Loads held in a three-fingered robot hand rest against a hard palm with three equal lobes. This part covers one lobe; three of them together cover the palm.

- The palm is flat: a disc of 40 mm radius with three lobes 120° apart. Each lobe is 50 mm wide and ends in a half circle 80 mm from the centre. The corners between lobes have an 8 mm radius.
- Two screw heads lie 0.5 mm below the surface, 11 mm either side of the centre.
- Up to 200 N may rest on a single lobe.
- Painted and glazed loads must not be marked; some carry grease.
- Neighbouring covers must not push each other up.
- A year's need is 12.

One shape, used three times, covers the whole palm, and a damaged lobe can be renewed alone. It is a 120° sector of the palm's outline, cut by water jet from 8 mm NBR sheet of a non-marking grade, which grips, spares the paint and stands grease. Common black sheet can rub off on paint and glaze, and a laser would leave soot on the edges.

The sector's point is set back 0.5 mm from the palm's centre. That leaves a seam of about 0.9 mm between neighbours, so rubber that bulges under load has somewhere to go. The outer edge follows the lobe and its 8 mm inside corners.

A lobe has more than 3200 mm² of rubber, so 200 N gives only about 0.06 MPa. There are no holes: the facings are bonded on once the palm's screws are in, and cover their heads.

CAD program (build123d, mm):

```python
"""Palm facing. Covers one of the palm's three lobes."""

import math
from build123d import *

def polar(radius, angle):
    return radius * math.cos(math.radians(angle)), radius * math.sin(math.radians(angle))


def circle_of(diameter, count, first=0):
    return [polar(diameter / 2, first + k * 360 / count) for k in range(count)]


CASE_R = 10
FACING = 8
PALM_SEAM = 1


def shape(corners, radius=0, mode=Mode.ADD):
    """A polygon in the open sketch; a third number rounds its corner."""
    points = [c[:2] for c in corners]
    turning = sum(a[0] * b[1] - b[0] * a[1] for a, b in zip(points, points[1:] + points[:1]))
    face = Face(Wire.make_polygon(points if turning > 0 else points[::-1]))
    for corner in corners:
        if r := corner[2] if len(corner) > 2 else radius:
            face = face.fillet_2d(r, [face.vertices().sort_by_distance((*corner[:2], 0))[0]])
    add(face, mode=mode)


def about(centre, points):
    return [(centre[0] + x, centre[1] + y) for x, y in points]


def round_inside_corners(sketch, radius=CASE_R):
    """Rounds the outline's inside corners."""
    face = sketch.sketch_local.faces()[0]
    inside = lambda v: sum(face.is_inside((v.X + x, v.Y + y, 0)) for x, y in circle_of(0.4, 36, 1)) > 20
    if corners := [v for v in sketch.vertices() if inside(v)]:
        fillet(corners, radius)


def palm_lobes():
    with BuildSketch() as lobes:
        Circle(40)
        with PolarLocations(42, 3, start_angle=60):
            SlotCenterToCenter(26, 50)
        round_inside_corners(lobes, 8)
    return lobes.sketch


lobes = palm_lobes()
with BuildPart() as facing:
    with BuildSketch():
        add(lobes)
        shape(about((-PALM_SEAM / 2, 0), [(0, 0), *(polar(200, a) for a in (120, 180, 240))]), mode=Mode.INTERSECT)
    extrude(amount=FACING)

result = facing.part
```
